On one side of a robot track, a guide rail and a gear rack run side by side. This part is the seat for both along 2,200 mm of the bed; 200 a year.

Distances are outward from the rail's centre line. The rail is 28 mm wide, with M8 screws every 80 mm, the first 40 mm from the bed's joint. The rack is 24 mm square. Its back is at 81 mm, its M6 screws at 90 mm, and its underside is level with the rail's. Racks 911.06 mm long lie end to end, each with seven screws 125 mm apart about its middle. One rack spans the joint, and the first of its three screws here is 44.65 mm past it. A sheet guard lies 5 mm above that level and is held by M5 screws at 50 mm, which are 358, 393, 831.5, 1,270, 1,305, 1,743.5 and 2,182 mm past the joint. Below is a welded square beam, from 42 mm inward to 58 mm outward.

The pinion pushes 5 kN along the rack and 1.8 kN sideways toward the rail. Rail and rack must stay parallel, or the gear mesh changes along the way.

Parallel seats decide the method. A mild steel flat is welded to the beam and stress-relieved. Then both seats, their shoulders and the threads are milled in one holding, so welding distortion is cut away.

The milling leaves a land 5 mm high between rail and rack. One edge, at 14 mm, locates the rail. The other, at 81 mm, backs the rack and takes the 1.8 kN, which the screws need not hold by friction. Its top is the guard's seat.

Under the seats 15 mm remain, tapped through, so M8 and M6 each find 11 mm of thread. The strip is 128 mm wide and stands 40 mm out past the beam under the rack. That is acceptable because the rack is loaded along and inward, not down.

The model, in build123d:

```python
"""Far rack strip, the length beyond the bed's joint.

x = 0 is the middle of the track: the rail's centre line is at x = -152, and outward is -x.
y = 0 is the bed's near end: the joint is at y = 2360. z = 0 is the strip's underside, on the beam.
"""

import math
from collections import namedtuple
from build123d import *

def top(z, x=0, y=0):
    return Plane((x, y, z), (1, 0, 0), (0, 0, 1))


Facing = namedtuple("Facing", "plane shape stock")  # an open face at the plane
Pocket = namedtuple("Pocket", "plane shape stock")  # a floor at the plane, cleared inside shape
Bore = namedtuple("Bore", "plane d depth cored seat", defaults=(0, True))  # seat: H7, with a lead-in
Holes = namedtuple("Holes", "plane points d depth kind", defaults=("drill",))  # drill, blind, ream or flat
Taps = namedtuple("Taps", "plane points d depth through", defaults=(False,))
Slot = namedtuple("Slot", "plane start end width high")  # a floor at the plane, as wide as its cutter
PITCH = {3: 0.5, 4: 0.7, 5: 0.8, 6: 1, 8: 1.25, 10: 1.5, 12: 1.75, 14: 1, 16: 2, 20: 2.5}  # M14 is a fine thread
TAP_DRILL = {3: 2.5, 4: 3.3, 5: 4.2, 6: 5, 8: 6.8, 10: 8.5, 12: 10.2, 14: 13, 16: 14, 20: 17.5}
LEAD_IN = 0.8
BED_LENGTH = 4560
BED_JOINT = 2360  # the bed is two weldments, each short enough to be milled whole
FAR = (BED_JOINT, BED_LENGTH)
STRIP_T = 15
LAND = 5
RACK_STRIP = (-250, -122)
RAIL_X = 152
RAIL_W = 28
RAIL_LENGTH = 4480
RAIL_PITCH = 80
RAIL_HOLES = [RAIL_PITCH * (k + 0.5) for k in range(RAIL_LENGTH // RAIL_PITCH)]
RAIL_START = (BED_LENGTH - RAIL_LENGTH) / 2
MODULE = 2
RACK = 24
RACK_TEETH = 145
RACK_COUNT = 5
RACK_PITCH_X = -255
RACK_SCREW_X = -242
RACK_LENGTH = RACK_TEETH * math.pi * MODULE
RACK_HOLES = [RACK_LENGTH / 2 + 125 * k for k in range(-3, 4)]
RACK_STARTS = [2 + RACK_LENGTH * k for k in range(RACK_COUNT)]
RAIL_DATUM, RACK_DATUM = RAIL_X + RAIL_W / 2, RACK_PITCH_X - MODULE + RACK
GUARD_LENGTH = 912
GUARD_SCREW_X = -202
GUARD_HOLES = (17, 455.5, 894)
GUARD_STARTS = [GUARD_LENGTH * k for k in range(BED_LENGTH // GUARD_LENGTH)]
RAIL_TAPS = {s: Taps(top(STRIP_T), [(s * RAIL_X, RAIL_START + y) for y in RAIL_HOLES], 8, STRIP_T, True) for s in (-1, 1)}
RACK_TAPS = Taps(top(STRIP_T), [(RACK_SCREW_X, y0 + y) for y0 in RACK_STARTS for y in RACK_HOLES], 6, STRIP_T, True)
GUARD_TAPS = Taps(top(STRIP_T + LAND), [(GUARD_SCREW_X, y0 + y) for y0 in GUARD_STARTS for y in GUARD_HOLES], 5, 11)
CUT = Mode.SUBTRACT


def outline(circles, grow=0.0):
    """The face inside a taut band round circles (u, v, r), which are given anticlockwise."""
    circles = [(Vector(u, v), r + grow) for u, v, r in circles]
    if len(circles) == 1:
        return Face(Wire.make_circle(circles[0][1], Plane(circles[0][0])))
    turns = [math.atan2((b - a).Y, (b - a).X) - math.acos((ra - rb) / (b - a).length) for (a, ra), (b, rb) in zip(circles, circles[1:] + circles[:1])]
    rim = lambda k, turn: circles[k][0] + Vector(math.cos(turn), math.sin(turn)) * circles[k][1]
    edges = []
    for k, turn in enumerate(turns):
        sweep = (turn - turns[k - 1]) % math.tau
        edges += [Edge.make_three_point_arc(rim(k, turn - sweep), rim(k, turn - sweep / 2), rim(k, turn)), Edge.make_line(rim(k, turn), rim((k + 1) % len(circles), turn))]
    return Face(Wire(edges))


def block(x0, x1, y0, y1, z0, z1, mode=Mode.ADD):
    with Locations((x0, y0, z0)):
        Box(x1 - x0, y1 - y0, z1 - z0, align=Align.MIN, mode=mode)


def machined(*features):
    """Cuts facings, pockets, bores, slots, holes and threads."""
    for kinds in ((Facing, Pocket), (Bore, Slot), (Holes, Taps)):
        if tools := [tool for f in features if isinstance(f, kinds) for tool in removed_by(f)]:
            add(tools, mode=CUT)


def removed_by(f):
    if isinstance(f, (Facing, Pocket)):
        return [Solid.extrude(f.plane * outline(f.shape), f.plane.z_dir * (f.stock + 1))]
    if isinstance(f, Slot):
        return removed_by(Pocket(f.plane, [(*f.start, f.width / 2), (*f.end, f.width / 2)], f.high))
    if isinstance(f, Bore):
        r, lead = f.d / 2, LEAD_IN * f.seat
        return [revolved([(0, -f.depth), (r, -f.depth), *([(r, -lead)] if lead else []), (r + lead, 0), (0, 0)], f.plane)]
    steps = [(0, -f.depth), (f.d / 2, -f.depth), (f.d / 2, 0), (0, 0)]
    if isinstance(f, Taps) and not f.through:  # the tap drill goes two pitches further
        core, floor = TAP_DRILL[f.d] / 2, -f.depth - 2 * PITCH[f.d]
        steps[:1] = [(0, floor), (core, floor), (core, -f.depth)]
    return [revolved(steps, f.plane.shift_origin(f.plane.from_local_coords(uv))) for uv in f.points]


def revolved(profile, plane):
    return Solid.revolve(Face(Wire.make_polygon([plane.from_local_coords((r, 0, z)) for r, z in profile])), 360, Axis(plane.origin, plane.z_dir))


def within(span, *patterns):
    """Those holes of the patterns that lie on one length of the bed."""
    return [f._replace(points=[uv for uv in f.points if span[0] < f.plane.from_local_coords(uv).Y < span[1]]) for f in patterns]


def strip(span, sides, land, *patterns):
    with BuildPart() as p:
        block(*sides, *span, 0, STRIP_T)
        block(*land, *span, STRIP_T, STRIP_T + LAND)
        machined(*within(span, *patterns))
    return p.part


span = FAR

result = strip(span, RACK_STRIP, (RACK_DATUM, -RAIL_DATUM), RAIL_TAPS[-1], RACK_TAPS, GUARD_TAPS)
```
